The tail of a 16.2 kg robotic mower needs a cover that is also its carrying handle. From the ground under the drive axle (x rear, y right, z up): the hood above ends at z 174, where it is 212 mm wide and reaches x 75 with 26 mm corners, the chassis reaches back to x 64 and is 202 mm wide, but 214 mm ahead of x 7, the hub motors' inner ends stand at |y| 110, and the tyres reach x 98. Chassis bosses for 3.5 mm screws end downward at z 124, at (53, ±55) and (35, ±94). When the mower backs into its dock, two fingers 10 mm thick pass through the cover at y ±69, z 90, to contacts at x 41. A trim grille of 122 × 23 mm goes on the outside, centred at z 141.5. One hand may lift the whole machine, 160 N. Sun, hosing, 20,000 a year.

One opening serves both hand and dock. It runs from z 78 to 109 and is about 200 mm wide at its foot, so the fingers at z 90 pass with room, and a hand reaches in from behind.

The bar below it is the handle, 22 mm high in a 3 mm wall. With 160 N in the middle of 200 mm and fixed ends, the moment is 160 × 200 / 8 = 4,000 N mm. Over 3 × 22² / 6 = 242 mm³, less about 6% for the shallow finger rest, that is about 18 MPa, well within ASA. When the machine hangs nose down, the bar bends flatwise. The wall alone, 22 × 3² / 6 = 33 mm³, would then reach 121 MPa, so the shelf that lines the opening is needed: the two form an L of roughly 300 mm³, which sees 160 × 200 / 4 / 300 = 27 MPa even if the ends give. The shelf stops 11 mm short of the opening's ends, and there the bare wall sees 80 × 11 / 33 = 27 MPa too, which ASA still bears.

Four tabs lie under the chassis bosses. Lifting presses the rear pair up against its bosses. The hand pulls 31 mm behind them, so the front pair's screws, 18 mm ahead, hold against the tilt with 160 × 31 / 18 / 2 = 138 N each. When the machine hangs nose down, the hand pulls rearward 57 mm below the bosses, and that becomes up to 160 × 57 / 18 / 2 = 253 N each. Ribs stiffen the two rear tabs, which are nearest to the hand. The front tabs have the screw 10 mm from the side wall, and some 20 mm of their length at work. As plain 3 mm plates they would see 253 × 10 / (20 × 3² / 6) = 84 MPa, where ASA yields at about 45. They are therefore 6 mm thick, which brings this to 21 MPa. The extra 3 mm lies underneath, and the 13 mm screws still enter the bosses by 7 mm. Plates this thick on a 3 mm wall leave visible sink marks outside, on the sides and rear corners.

The cover is 212 mm wide at the back and stays clear of the motors. A shallow recess takes the grille. It is moulded in ASA along x, the way the opening runs, with one slide from below for the screw holes.

CAD program (build123d, mm):

```python
"""Rear cover."""

import math
from build123d import *

WALL, THIN = 3.0, 2.5
DRAFT = math.tan(math.radians(1))
CLEAR = 3.9
SEAM_Z = 174
REAR_HALF, REAR_R = 106, 26
REAR_FACE = [(56, 87), (108, 80), (SEAM_Z, 75)]  # height, x
HANDLE, HANDLE_BEVEL = [(101, 78, 2), (82, 109, 12)], [(92, 86, 2), (80, 119, 14)]
COVER_SCREWS, COVER_TAB_Z, HANDLE_X = [(53, 55), (35, 94)], 124, 62
GRILLE_Z = 141.5
GRILLE_SIZE = (126, 27)
GRILLE_X = 70


def both(half):
    """A whole outline from its half at y >= 0."""
    return [*half, *((x, -y, r) for x, y, r in reversed(half) if y)]


def across(half):
    """A whole outline from its half at x >= 0, bottom to top."""
    return [*half, *((-x, y, r) for x, y, r in reversed(half))]


def pairs(points):
    """Each place, and its twin on the left side."""
    return [(p[0], side * p[1], *p[2:]) for p in points for side in (1, -1)]


def oblong(length, width, radius=0, at=(0, 0)):
    return [(at[0] + i * length / 2, at[1] + j * width / 2, radius) for i, j in ((1, -1), (1, 1), (-1, 1), (-1, -1))]


def moved(corners, inset):
    """An anticlockwise outline with every side moved inward."""
    points, out = [Vector(x, y) for x, y, _ in corners], []
    for k, (_, _, r) in enumerate(corners):
        a, b = (points[k] - points[k - 1]).normalized(), (points[(k + 1) % len(points)] - points[k]).normalized()
        p = points[k] + Vector(-a.Y - b.Y, a.X + b.X) * (inset / (1 + a.dot(b)))
        out.append((p.X, p.Y, r and max(r - math.copysign(1, a.cross(b).Z) * inset, 0.4)))
    return out


def contour(corners, inset=0.0):
    """The sketch of an outline with its corners rounded."""
    corners = moved(corners, inset)
    points, arcs, edges = [Vector(x, y) for x, y, _ in corners], [], []
    for k, (_, _, r) in enumerate(corners):
        p = points[k]
        a, b = (p - points[k - 1]).normalized(), (points[(k + 1) % len(points)] - p).normalized()
        half = math.radians(a.get_angle(b)) / 2
        arcs.append((p - a * r * math.tan(half), p + (b - a).normalized() * r * (1 / math.cos(half) - 1), p + b * r * math.tan(half)) if r else (p, None, p))
    for k, (start, middle, end) in enumerate(arcs):
        edges.append(Edge.make_line(arcs[k - 1][2], start))
        if middle is not None:
            edges.append(Edge.make_three_point_arc(start, middle, end))
    return Face(Wire(edges))


def sections(corners, *levels, plane=Plane.XY):
    """An outline's sketch at each (height, inset)."""
    return [plane.offset(z) * contour(corners, inset) for z, inset in levels]


def skin(sketches, ruled=True):
    return Solid.make_loft([s.outer_wire() for s in sketches], ruled)


def stack(corners, *levels, plane=Plane.XY):
    """The drafted solid through an outline's sections."""
    return skin(sections(corners, *levels, plane=plane))


def slab(profile, y0=-200, y1=200, inset=0.0):
    """A side profile (x, z) drawn across from y0 to y1."""
    return Solid.extrude(Plane.XZ.offset(-y0) * contour(profile, inset), (0, y1 - y0, 0))


def common(first, *others):
    with BuildPart() as shared:
        add(first)
        for other in others:
            add(other, mode=Mode.INTERSECT)
    return shared.part


def peg(at, tip, root, d, draft=DRAFT / 2, plane=Plane.XY):
    """A round boss or core pin, d across at its tip, that widens toward its root."""
    way = math.copysign(1, root - tip)
    base = Plane(plane.from_local_coords((at[0], at[1], tip)), x_dir=plane.x_dir, z_dir=plane.z_dir * way)
    return Solid.make_cone(d / 2, d / 2 + abs(root - tip) * draft, abs(root - tip), base) if draft else Solid.make_cylinder(d / 2, abs(root - tip), base)


def bore(at, z0, z1, d, plane=Plane.XY):
    return peg(at, z0, z1, d, 0, plane)


def rear_plan(x, front=-20):
    return both([(x, REAR_HALF, REAR_R), (front, REAR_HALF + (x - front) * DRAFT, 0)])


def cover_body(wall=0.0):
    (z0, x0), middle, (z1, x1) = REAR_FACE
    return skin([Pos(0, 0, z) * contour(rear_plan(x), wall) for z, x in ((z0 - 8 - wall, x0 + 1), middle, (z1 + 6 + wall, x1 - 0.5))])


def handle_opening(grow=0.0):
    return stack(across(HANDLE), (HANDLE_X - 20, 0.7 - grow), (76, -grow), (92, -0.4 - grow), plane=Plane.YZ)


grille = oblong(*GRILLE_SIZE, 5, (0, GRILLE_Z))
sleeve = common(handle_opening(WALL), stack(oblong(180, 60, 0, (0, 95)), (HANDLE_X, 0), (95, -0.6), plane=Plane.YZ))
# the front tabs are twice as thick, as their screws hold the cover against the handle's tilt
tabs = [stack(oblong(14 if abs(y) < 80 else 17, t, 0, (y if abs(y) < 80 else y + math.copysign(2.2, y), COVER_TAB_Z - t / 2)), (x - 6, 0.06), (x + 44, -0.42), plane=Plane.YZ) for x, y in pairs(COVER_SCREWS) for t in [WALL if abs(y) < 80 else 2 * WALL]]
tabs += [stack(oblong(2, 11, 0, (y + dy, COVER_TAB_Z - 7.5)), (x - 4, 0.1), (x + 44, -0.36), plane=Plane.YZ) for x, y in pairs(COVER_SCREWS[:1]) for dy in (-5.7, 5.7)]  # ribs that carry the handle's pull
with BuildPart() as cover:
    add(cover_body())
    add(cover_body(WALL).cut(sleeve, *tabs, stack(grille, (GRILLE_X - THIN, -1.5), (85, -5), plane=Plane.YZ)), mode=Mode.SUBTRACT)
    add(slab([(8, REAR_FACE[0][0] + 6, 0), (100, REAR_FACE[0][0] - 1, 0), (100, SEAM_Z - 0.1, 0), (8, SEAM_Z - 1.2, 0)]), mode=Mode.INTERSECT)
    add([handle_opening(), stack(across(HANDLE_BEVEL), (REAR_FACE[1][1] - 2.2, 10.4), (REAR_FACE[1][1] + 1, 0), plane=Plane.YZ)], mode=Mode.SUBTRACT)
    loft(sections(grille, (GRILLE_X, 1.6), (82, -1), plane=Plane.YZ), ruled=True, mode=Mode.SUBTRACT)
    add(stack(oblong(106, 13, 2, (0, 66)), (80, 0.5), (92, 0), plane=Plane.YZ) - cover_body(0.8), mode=Mode.SUBTRACT)  # finger rest on the bar
    add([bore(p, COVER_TAB_Z - 2 * WALL - 1, COVER_TAB_Z + 2, CLEAR) for p in pairs(COVER_SCREWS)], mode=Mode.SUBTRACT)

result = cover.part
```
